Five of these pieces hold a shelf above the deck of a laboratory resin printer; the shelf carries the printer's lift. Deck and shelf are flat boards 13 mm thick with 150 mm between their faces. An M6 screw or stud comes through each board on the piece's axis and reaches up to 10 mm into it. Other M6 holes in the boards come as near as 17.7 mm to that axis and must stay open. On the deck, the fixed end of a belt stage stands 13.5 mm from the axis of one piece, which must not touch it. The lift's pull can load one piece with up to 300 N, in compression or tension. Resin drips are wiped off with alcohol. We need 100 a year.

The load is small: 300 N on a 25 mm round is 0.6 MPa. What counts is that the shelf does not rock, so I want broad, square end faces and equal lengths. A 25 mm diameter gives such a face and still leaves 2.2 mm to the nearest hole and 1 mm to the end of the belt stage, so it should not grow.

I use 303 stainless, which bears resin and alcohol without a coating. Bright bar already has a good outside, so the lathe only faces it to 150 mm, breaks the rims by 0.5 mm and taps the ends. Each M6 thread is 12 mm deep, 2 more than the longest screw reaches, with the drilled hole going 2 mm further for the tap.

The model, in build123d:

```python
"""Upper post."""

from build123d import *

PITCH = {3: 0.5, 4: 0.7, 5: 0.8, 6: 1.0}
POST_D = 25
UPPER_POST_L = 150
POST_THREAD = 12
UP = (0, 0, 1)
DOWN = (0, 0, -1)
ABOVE, BELOW = (Align.CENTER, Align.CENTER, Align.MIN), (Align.CENTER, Align.CENTER, Align.MAX)
CUT = Mode.SUBTRACT


def facing(points, way):
    """A place at each point, with z along way."""
    return [Location(Plane(origin=p, z_dir=way)) for p in points]


def rod(d, z0, z1, mode=Mode.ADD):
    with Locations((0, 0, min(z0, z1))):
        Cylinder(d / 2, abs(z1 - z0), align=ABOVE, mode=mode)


def drilled(points, way, d, depth):
    """Holes whose mouths look along way."""
    with Locations(*facing(points, way)):
        Cylinder(d / 2, depth, align=BELOW, mode=CUT)


def tapped(points, way, m, depth):
    """Blind threads, with two pitches of the tap drill's hole under them."""
    drilled(points, way, m, depth)
    drilled(points, way, m - PITCH[m], depth + 2 * PITCH[m])


length = UPPER_POST_L

with BuildPart() as part:
    rod(POST_D, 0, length)
    chamfer(part.edges().filter_by(GeomType.CIRCLE), 0.5)
    tapped([(0, 0, length)], UP, 6, POST_THREAD)
    tapped([(0, 0, 0)], DOWN, 6, POST_THREAD)

result = part.part
```
